- The main pivot of crimping pliers: the moving jaw turns on it through 21°, between two frame plates.
- Datum: the tool's middle plane.
- Jaw: 5 mm thick, centred, with a ground 7 mm bore.
- Frame plates: from 2.6 to 5.1 mm on each side, with the same bore.
- Load: up to 9.1 kN across the pin at the end of each crimp, for 40,000 crimps, with an occasional drop of oil.
- Ends: no more than 10 mm from the middle plane. The pin must stay in place, yet come out for service.
- 50,000 a year.

In double shear, a 6.96 mm pin sees 9100 / (2 × 38) = 120 MPa. Bending is worse: each half of the load acts 2.6 mm from its support, which makes 11.8 Nm and about 360 MPa. Hardened 42CrMo4 carries that and resists wear. The 0.04 mm of play suits ground bores and adds little to the jaw's lost motion.

A head at one end would still need a fastener at the other, so the pin is symmetrical and has a groove for a DIN 6799 ring, size 6, at each end. The grooves start 0.15 mm outside the plates, which keeps them out of the loaded length. The ends stand 8 mm from the middle and have 0.6 mm chamfers to find the bores.

The blank is cold-formed from wire, grooved, hardened and ground.

CAD program (CadQuery, mm):

```python
"""Jaw pin."""

import cadquery as cq

T = 2.5
GAP = 5.2  # between the frame plates
FACE = GAP / 2 + T
MAIN_D = 7
FIT = 0.04
PIN_END, PIN_CHAMFER = 8, 0.6
MAIN_GROOVE = 6
GROOVE_W = 0.75
RING_Z = FACE + 0.15


def revolved(profile):
    """A round piece about z, from its corners as radius and z."""
    return (
        cq.Workplane("XZ")
        .polyline([(0, profile[0][1]), *profile, (0, profile[-1][1])])
        .close()
        .revolve(360, (0, 0), (0, 1))
    )


def mirrored(profile):
    return [(x, -y) for x, y in profile[::-1]]


def pin_end(hole, groove, extra=0):
    """The profile of a pin from its ring groove outward."""
    radius, z, end = (hole - FIT) / 2, RING_Z + extra, PIN_END + extra
    return [
        (radius, z),
        (groove / 2, z),
        (groove / 2, z + GROOVE_W),
        (radius, z + GROOVE_W),
        (radius, end - PIN_CHAMFER),
        (radius - PIN_CHAMFER, end),
    ]


end = pin_end(MAIN_D, MAIN_GROOVE)

result = revolved(mirrored(end) + end)
```
